A carriage reports its home position by putting a blade into a slotted light sensor. The same blade is wanted for four axes, 1,200 a year.

Datum: the sensor slot's middle plane, which runs along the travel, and the end face of the carriage plate.
- The plate is 10 mm thick. Its end face has two M3 threads at mid-thickness, 8 and 15 mm to one side of the slot's plane.
- The plate's underside is 30 mm above the sensor's base on two axes and 28 on the other two.
- The slot is 5 mm wide, open at the top, with its floor 7 mm and its rim 16 mm above the base.
- At home, the sensor's centre is 20 to 22 mm out from the end face, depending on the axis.
- Speed is 300 mm/s, and the blade must never touch. Solder fume is about.

A stiff, thin blade is wanted that needs no paint, which would build up in the slot: 1.5 mm stainless sheet. In the 5 mm slot it leaves 1.75 mm on each side.

One bend is enough. The foot lies on the plate's end face with two 3.4 mm holes, and the arm runs 26 mm out along the travel. The blade is cut in one plane with the arm, so its depth comes from the laser and not from a second bend.

It hangs 19 mm below the plate's underside. With the plate at 30 mm its edge is at 11, which is 5 mm inside the slot. With the plate at 28 it is at 9, still 2 mm above the floor. The blade is 10 mm long, from 16 to 26 mm out, so the sensor's centre lies at least 4 mm inside its edges on every axis.

The model, in build123d:

```python
"""Home flag."""

from functools import cache
from build123d import *

CLEAR = {2.5: 2.9, 3: 3.4, 4: 4.5, 5: 5.5, 6: 6.6, 8: 9}  # ISO 273 medium
SHEET_T = BEND_R = 1.5
FRONT = (0, -1, 0)
UP = (0, 0, 1)
FLAG_REACH = 26
FLAG_BLADE = 10
FLAG_DROP = 19
FLAG_SCREWS = (8, 15)
PLATE_T = 10  # thickness of the carriage plate, and height of the flag's foot and arm
STANDING = (Align.CENTER, Align.CENTER, Align.MIN)


def outline(*corners):
    """A face through corners (x, y), or (x, y, radius) where they are rounded."""
    with BuildSketch() as sketch:
        Polygon(*[corner[:2] for corner in corners], align=None)
        for radius in {corner[2] for corner in corners if len(corner) > 2}:
            spots = [Vector(corner[:2]) for corner in corners if corner[2:] == (radius,)]
            fillet([v for v in sketch.vertices() if any((Vector(v) - spot).length < 1e-6 for spot in spots)], radius)
    return sketch.sketch


def folded(points, t=SHEET_T, r=BEND_R):
    """The corners of a folded sheet's section; the metal lies left of the line through points."""
    points = [Vector(p) for p in points]
    ways = [(b - a).normalized() for a, b in zip(points, points[1:])]
    near, far = [], []
    for point, a, b in zip(points, [ways[0], *ways], [*ways, ways[-1]]):
        other = point + Vector(UP).cross(a + b) * (t / (1 + a.dot(b)))
        turn = a.cross(b).Z
        radii = ([], []) if abs(turn) < 1e-6 else ([r + t], [r]) if turn > 0 else ([r], [r + t])
        near.append((point.X, point.Y, *radii[0]))
        far.append((other.X, other.Y, *radii[1]))
    return near + far[::-1]


def prism(plane, corners, start, end, mode=Mode.ADD):
    """An outline on plane, extruded from start to end along its normal."""
    extrude(plane.offset(start) * outline(*corners), amount=end - start, dir=plane.z_dir, mode=mode)


def block(xs, ys, zs, mode=Mode.ADD):
    with Locations((xs[0], ys[0], zs[0])):
        Box(xs[1] - xs[0], ys[1] - ys[0], zs[1] - zs[0], align=Align.MIN, mode=mode)


def bosses(spots, way, d, length, mode=Mode.ADD):
    with Locations(*[Plane(origin=spot, z_dir=way) for spot in spots]):
        Cylinder(d / 2, length, align=STANDING, mode=mode)


def holes(spots, way, d, depth):
    bosses(spots, way, d, depth, Mode.SUBTRACT)


@cache
def make_home_flag():
    blade = SHEET_T / 2
    with BuildPart() as flag:
        prism(Plane.XY, folded([(FLAG_SCREWS[1] + 4, 0), (-blade, 0), (-blade, -FLAG_REACH)]), 0, PLATE_T)
        block((-blade, blade), (-FLAG_REACH, FLAG_BLADE - FLAG_REACH), (-FLAG_DROP, 0))
        holes([(x, 0, PLATE_T / 2) for x in FLAG_SCREWS], FRONT, CLEAR[3], SHEET_T)
    return flag.part


result = make_home_flag()
```
